- One robot has two of these, so 300 a year are needed.
- It carries the inboard half of a rubber track's belt where it wraps a drive sprocket. A toothed star beside it does the driving.
- Datum: the star's inboard face, z toward the robot.
- Belt: its inner face lies on a 98 mm circle, and its edge is at z 25.
- Nine M4 screws on an 80 mm circle come through the star and reach z 15.
- A fixed bearing nose, 38 mm across, fills the middle from z 2 onward. The side plate is at z 28, with screw heads 2.2 mm high on it.
- Load: up to 350 N radially from the belt, at 93 rpm.
- Mud, grit, water and mild detergent.

A plain thick ring does this job. It is turned from an acetal slug, which neither rusts nor needs paint, and weighs about a sixth of steel.

The rim is 98 mm across, to the belt's circle. The ring is 18 mm wide: it supports most of the belt's half and leaves 10 mm to the side plate, so mud can fall out. The 44 mm bore clears the fixed nose by 3 mm all round.

The nine screws thread straight into the plastic. They have 15 mm of engagement, nearly four diameters, and there are no nuts on the side that can't be reached. Shared between nine, 350 N is only 39 N each. Outside the threads 7 mm of material remains. The holes go right through, so they can be tapped and washed out easily.

CAD program (CadQuery, mm):

```python
"""Inner flange. Here z = 0 is the face toward the robot, and z runs toward the star, which it meets at z = 18: the reverse of the brief's datum."""

import cadquery as cq

SPROCKET_D = 98
WHEEL_W = 52
GROOVE_W = 16
SPROCKET_TEETH = 9
FLANGE_PCD = 80

FLANGE_T = (WHEEL_W - GROOVE_W) / 2

result = (
    cq.Workplane("XY")
    .circle(SPROCKET_D / 2)
    .extrude(FLANGE_T)
    .faces("<Z").edges().chamfer(1)
    .faces(">Z").edges().chamfer(0.5)
    .faces(">Z").workplane(origin=(0, 0, FLANGE_T))
    .hole(44)
    .edges(cq.selectors.RadiusNthSelector(0)).chamfer(0.5)
    .faces(">Z").workplane(origin=(0, 0, FLANGE_T))
    .polarArray(FLANGE_PCD / 2, 0, 360, SPROCKET_TEETH)
    .hole(4)
)
```
